Under the nose of an indoor robot, the lower charging terminal and two leads hang below the chassis plate, where mops and fingers could reach them. Cover them from below and from the sides. The plate's underside is 138 mm above the floor; the terminal is at 102 mm and the lowest lead at 68 mm, all within 55 mm of the robot's middle. The nose wall's fittings reach 20 mm behind its front face, and lower than 116 mm above the floor 17 mm at most, but for the terminal, which stands from 12 to 25 mm behind that face. Lower than 64 mm and within 55 mm of the middle, the fittings reach only 12 mm. A castor on each side swivels about an axis 170 mm from the middle and sweeps a radius of 89 mm, up to 100 mm high. Keep 50 mm of ground clearance. One per robot, 300 a year, and it should come off from below.

What hangs here needs a trough, and a folded hat section makes one from a single sheet: 2 mm 5052, laser cut, five folds, no welds.

The castors limit the width. They sweep to within 81 mm of the middle, so the trough is 144 mm wide outside and stays 9 mm clear of them. Inside, 140 mm leaves 15 mm beside the leads. Its floor lies 56 mm above the ground, 10 mm below the centre of the lowest lead, measured to the metal's upper face.

The brims turn outward under the chassis plate, above the castors' sweep. Each has two 4.5 mm holes, 79 mm from the middle, for M4 screws driven from below into the plate. They start 24 mm behind the nose's front face, clear of the fittings there, and run back 92 mm.

A floor that started level with the brims wouldn't cover the terminal from below: it would leave a slit of about 12 mm, and all but the terminal's last millimetre would hang over it. So the floor, and the walls up to 110 mm above the ground, start 6 mm further forward, and the middle 100 mm of the floor's front edge another 4 mm, where it passes under the fittings. That leaves a slit of 2 mm below the terminal and of 6 mm to each side, too narrow for a finger. Above 110 mm, up to 12 mm stays open in front of the walls: a small finger could still touch a lead there, but the terminal is over 60 mm away.

An open rear end, 140 mm wide and 80 mm high, would even let a hand in. A flap folded up from the floor, 132 mm wide and 78 mm high, closes it. Its bend starts where the walls end, so it needs no relief cuts and adds 4 mm to the length. About 4 mm stays open above it and at each side. A thin tool could still reach the terminal through these slits and those in front.

It is tumbled, so that its edges don't cut a lead or a hand, and powder coated white.

The model, in build123d:

```python
"""Contact guard. A trough under the chassis plate, behind the nose wall. x and y run from the robot's middle, z up from the floor; the nose's front face is at x = -416."""

import math
from build123d import *

def sin(angle): return math.sin(math.radians(angle))


def tan(angle): return math.tan(math.radians(angle))


REAR = (1, 0, 0)
SIDES = (-1, 1)
CLEAR = {3: 3.4, 4: 4.5, 5: 5.5, 6: 6.6, 8: 9}
CASTOR_H = 128
PAD_T = 10
CHASSIS_Z = CASTOR_H + PAD_T
HOOD_T = 2
NOSE_SCREW_Y = 79
GUARD_X, GUARD_Y, GUARD_Z, GUARD_BRIM, GUARD_SCREW_X = (-392, -300), 72, 56, 16, (-380, -312)  # a channel behind the nose wall
GUARD_REACH, GUARD_LIP, GUARD_FLAP = (6, 110), (4, 100), (132, 78)  # floor and walls ahead of the brims, up to a height; the floor's lip under the terminal: depth, width; rear flap: width, height


def shifted(points, by, closed=True):
    """The corners of a line that runs 'by' to the left of the given one, and how it turns at each."""
    spots, out = [Vector(*p[:2]) for p in points], []
    for k, p in enumerate(spots):
        a, b = (p - spots[k - 1]).normalized(), (spots[(k + 1) % len(spots)] - p).normalized()
        a, b = (b if k == 0 and not closed else a), (a if k == len(spots) - 1 and not closed else b)
        left = Vector(-a.Y - b.Y, a.X + b.X) / (1 + a.dot(b))
        out.append((*tuple(p + left * by)[:2], math.copysign(1, a.cross(b).Z)))
    return out


def outline(points, inset=0):
    """A closed sketch through corners (x, y) or (x, y, radius), drawn in by inset."""
    if sum(p[0] * q[1] - q[0] * p[1] for p, q in zip(points, points[1:] + points[:1])) < 0:
        points = points[::-1]
    corners, spans = shifted(points, inset), []
    spots = [Vector(x, y) for x, y, _ in corners]
    for k, p in enumerate(spots):
        a, b = (spots[k - 1] - p).normalized(), (spots[(k + 1) % len(spots)] - p).normalized()
        r, half = points[k][2] - inset * corners[k][2] if len(points[k]) > 2 else 0, a.get_angle(b) / 2
        spans.append((p + a * r / tan(half), p + (a + b).normalized() * (r / sin(half) - r), p + b * r / tan(half)) if r > 0 else (p, None, p))
    with BuildSketch() as sketch:
        with BuildLine():
            for (first, middle, last), following in zip(spans, spans[1:] + spans[:1]):
                if middle is not None:
                    ThreePointArc(first, middle, last)
                if (following[0] - last).length > 1e-6:
                    Line(last, following[0])
        make_face()
    return sketch.sketch


def folded(points, t, r):
    """The section of bent sheet: one face runs through the points, the metal lies to their left, r is the inner radius."""
    other, ends = shifted(points, t, closed=False), (0, len(points) - 1)
    near = [p if k in ends else (*p, r + t * (other[k][2] > 0)) for k, p in enumerate(points)]
    far = [p[:2] if k in ends else (*p[:2], r + t * (p[2] < 0)) for k, p in enumerate(other)]
    return outline(near + far[::-1])


def both_sides(points):
    return [*points, *[(-p[0], *p[1:]) for p in reversed(points)]]


def pegs(d, z0, z1, spots=((0, 0),), mode=Mode.ADD, on=Plane.XY):
    with Locations(*[on.location * Pos(x, y, (z0 + z1) / 2) for x, y in spots]):
        Cylinder(d / 2, abs(z1 - z0), mode=mode)


def holes(d, z0, z1, spots=((0, 0),), on=Plane.XY):
    pegs(d, z0, z1, spots, Mode.SUBTRACT, on)


GUARD_SCREWS = [(x, s * NOSE_SCREW_Y) for x in GUARD_SCREW_X for s in SIDES]

(x0, x1), brim = GUARD_X, GUARD_Y + GUARD_BRIM
(reach, top), (lip, lip_w), (flap_w, flap_h) = GUARD_REACH, GUARD_LIP, GUARD_FLAP
front, rear = x0 - reach, x1 + 2 * HOOD_T  # the flap's bend starts where the walls end
section = [(brim, CHASSIS_Z - HOOD_T), (GUARD_Y, CHASSIS_Z - HOOD_T), (GUARD_Y, GUARD_Z)]
with BuildPart() as guard:
    extrude(Plane.YZ.offset(x0) * folded(both_sides(section)[::-1], HOOD_T, HOOD_T), amount=x1 - x0, dir=REAR)
    extrude(Plane.YZ.offset(front) * folded(both_sides([(GUARD_Y, top), (GUARD_Y, GUARD_Z)])[::-1], HOOD_T, HOOD_T), amount=reach, dir=REAR)
    extrude(Plane.YZ.offset(front - lip) * outline(both_sides([(lip_w / 2, GUARD_Z), (lip_w / 2, GUARD_Z + HOOD_T)])), amount=lip, dir=REAR)
    extrude(Plane.XZ * folded([(x1 - 1, GUARD_Z), (rear, GUARD_Z), (rear, GUARD_Z + flap_h)], HOOD_T, HOOD_T), amount=flap_w / 2, both=True)
    holes(CLEAR[4], CHASSIS_Z - HOOD_T, CHASSIS_Z, GUARD_SCREWS)

result = guard.part
```
